- Carries oil between a riser on a lift cylinder and its valve: 15 l/min, 100 bar.
- Datum: the stop inside the first fitting, with the pipe leaving along z.
- The second fitting's stop is 210 mm along z and 103.5 sideways. Its axis is parallel to z and it faces the first.
- Both are cutting-ring fittings for 12 mm tube, ISO 8434-1 12L. The first takes in 22 mm of the pipe, the second 19. Each nut needs straight pipe beyond that.
- Both fittings are fixed to the same cylinder, so nothing moves.
- Open to damp, scale dust and knocks in a pit.
- Yearly need: 12.

The fittings set the outside at 12. With a wall of 1.5 the bore is 9, so 15 l/min runs at 3.9 m/s, and 100 bar makes 30 MPa in the wall. Ordinary S235 hydraulic tube is enough, and it is soft enough for the cutting rings to bite.

Two opposite bends of 45° cover the offset of 103.5 in one plane, so the pipe needs no twist between bends. Their radius is 36, three times the diameter. The first bend's corner lies 55 from the start. This leaves 40 mm straight at one end and 37 at the other, enough for the fittings and their nuts.

The pipe stays unpainted where the rings grip, so zinc plating protects it.

The part in OpenSCAD (millimetres):

```openscad
// Oil pipe. From the riser's union to the valve, with an offset.

$fn = 96;
eps = 0.01;

DECK_T = 25;
DECK_TOP = 620;
DECK_Z = DECK_TOP - DECK_T;
SEAT_T = 25;
SEAT_Z = DECK_Z - SEAT_T;
FLANGE_T = 25;
BARREL_Z = SEAT_Z - FLANGE_T;
PORT_INSET = 60;
PORT_BLOCK_Y = 100;
PORT_BLOCK_H = 32;
PORT_BLOCK_EDGE = 12;
ROD_PORT_Z = BARREL_Z + PORT_INSET;
PORT_BLOCK_Z = ROD_PORT_Z - PORT_BLOCK_EDGE;
BOSS_H = 22;
BOSS_Y = 73.5;
VALVE_W = 40;
VALVE_Z = 1100;
SEAL_WASHER_T = 2;
BANJO_GRIP = VALVE_W + 2 * SEAL_WASHER_T;
VALVE_Y = BOSS_Y + BOSS_H + BANJO_GRIP / 2;
VALVE_OUT_X = -102;
PIPE_D = 12;
PIPE_WALL = 1.5;
PIPE_BEND_R = 36;
PIPE_BEND = 45;
PIPE_LEG = 55;
FITTING_SEAT = 11;
UNION_STOP = 14;
RISER_L = 230;
RISER_SOCKET = 10;
RISER_Z = PORT_BLOCK_Z + PORT_BLOCK_H - RISER_SOCKET;
PIPE_Z = RISER_Z + RISER_L + UNION_STOP;
PIPE_H = VALVE_Z - VALVE_W / 2 - FITTING_SEAT - PIPE_Z;
PIPE_OFFSET = norm([VALVE_OUT_X, VALVE_Y - PORT_BLOCK_Y]);

rise = PIPE_OFFSET / tan(PIPE_BEND);
bend_tangent = PIPE_BEND_R * tan(PIPE_BEND / 2);
bend_steps = 24;

// Stations along the centreline: [x, z, tilt from vertical]
function stations(extra) = [
    [0, -extra, 0],
    for (i = [0 : bend_steps])
        let (a = PIPE_BEND * i / bend_steps)
        [PIPE_BEND_R * (1 - cos(a)),
         PIPE_LEG - bend_tangent + PIPE_BEND_R * sin(a),
         a],
    for (i = [0 : bend_steps])
        let (a = PIPE_BEND * (1 - i / bend_steps))
        [PIPE_OFFSET - PIPE_BEND_R * (1 - cos(a)),
         PIPE_LEG + rise + bend_tangent - PIPE_BEND_R * sin(a),
         a],
    [PIPE_OFFSET, PIPE_H + extra, 0]
];

// Round bar along the centreline, lengthened by extra at both ends
module bent_rod(r, extra = 0) {
    path = stations(extra);
    n = $fn;
    last = len(path) - 1;
    polyhedron(
        points = [
            for (s = path, i = [0 : n - 1])
                let (t = 360 * i / n)
                [s[0] + r * cos(t) * cos(s[2]),
                 r * sin(t),
                 s[1] - r * cos(t) * sin(s[2])]
        ],
        faces = [
            [for (i = [0 : n - 1]) i],
            for (k = [0 : last - 1], i = [0 : n - 1])
                let (j = (i + 1) % n)
                [k * n + i, (k + 1) * n + i, (k + 1) * n + j, k * n + j],
            [for (i = [n - 1 : -1 : 0]) last * n + i]
        ],
        convexity = 4
    );
}

module pipe() {
    difference() {
        bent_rod(PIPE_D / 2);
        bent_rod(PIPE_D / 2 - PIPE_WALL, eps);
    }
}

pipe();
```
